- Fixed anchor, partway up a thin mast, for the two wire links that work a model bird's wings. It is in plain sight and should look slight.
- Datum: the mast's axis at the height of the links' pivots; x across, y to the head, z up.
- Mast: brass tube 2.0 mm in diameter, with a flat on its head side at z = 0, 0.15 mm deep and 1.5 mm long.
- Link pivots at x = ±5. Each link is 0.6 mm wire with an eye 1.2 mm inside and 2.4 mm outside, leaning 11° outward and swinging about 2°.
- Two 0.8 mm pins, joined by a spring bow and leaning slightly inward, enter from the head side through the eyes.
- The buyer drops the eyes in and fits the pins by hand.
- Thrust per link 0.2 N running, 1.5 N when a wing is held; an upward pull of about 13 N if it is held up by its tip and the drive stalls.
- Number a year: 600.

The buyer needs somewhere obvious to drop each eye, and the thin pins shouldn't carry the thrust. So each end of the block has a slot 1.5 mm wide, open at the top and end. Its floor is 1.35 mm below the pin's axis. An eye of 1.2 mm outer radius rests on that floor, 0.15 mm low, and the pin passes through it with play left. The back of the slot lines the eye up sideways.

The block is milled from free-cutting brass, 14 x 5 x 6 mm. That leaves cheeks of 1.75 mm beside the slots and 2.6 mm of metal between slot and mast. The pin holes are 1.1 mm and centred at x = ±5.15, so inward-leaning pins press on their inner sides. They are countersunk on the head side to guide the pins in.

The bore is 2.05 mm, enough for solder. An M1.6 set screw run into the tube's flat fixes height and direction first, so no soldering jig is needed.

The part in CadQuery (millimetres):

```python
"""Link block."""

import cadquery as cq

LEAD_IN = 0.3
FINE_EDGE = 0.2
TUBE_HOLE = 2.05
BLOCK_W = 14
BLOCK_D = 5
BLOCK_H = 6
BLOCK_PIN_X, BLOCK_PIN_D, BLOCK_PIN_HOLE = 5, 0.8, 1.1
BLOCK_HOLE_X = BLOCK_PIN_X + (BLOCK_PIN_HOLE - BLOCK_PIN_D) / 2
BLOCK_SLOT, BLOCK_SEAT = 1.5, 1.35  # a link's eye drops into a slot in each end, whose floor and back, this far from the pin, line it up
BLOCK_SCREW_D = 1.6

block = cq.Workplane("XY").box(BLOCK_W, BLOCK_D, BLOCK_H).edges("|Y").fillet(FINE_EDGE)
block = block.faces("<Z").workplane(origin=(0, 0, 0)).hole(TUBE_HOLE)
block = block.faces("<Z").edges("%CIRCLE").chamfer(LEAD_IN)

slots = (
    cq.Workplane("XY", origin=(0, 0, -BLOCK_SEAT))
    .rarray(BLOCK_W, 1, 2, 1)
    .slot2D(BLOCK_W - 2 * (BLOCK_PIN_X - BLOCK_SEAT), BLOCK_SLOT)
    .extrude(BLOCK_H)
)
block = block.cut(slots)

block = block.faces(">Y").workplane(origin=(0, 0, 0)).hole(BLOCK_SCREW_D, BLOCK_D / 2)
block = (
    block.faces(">Y")
    .workplane(origin=(0, 0, 0))
    .rarray(2 * BLOCK_HOLE_X, 1, 2, 1)
    .cskHole(BLOCK_PIN_HOLE, BLOCK_PIN_HOLE + 2 * LEAD_IN, 90)
)

result = block
```
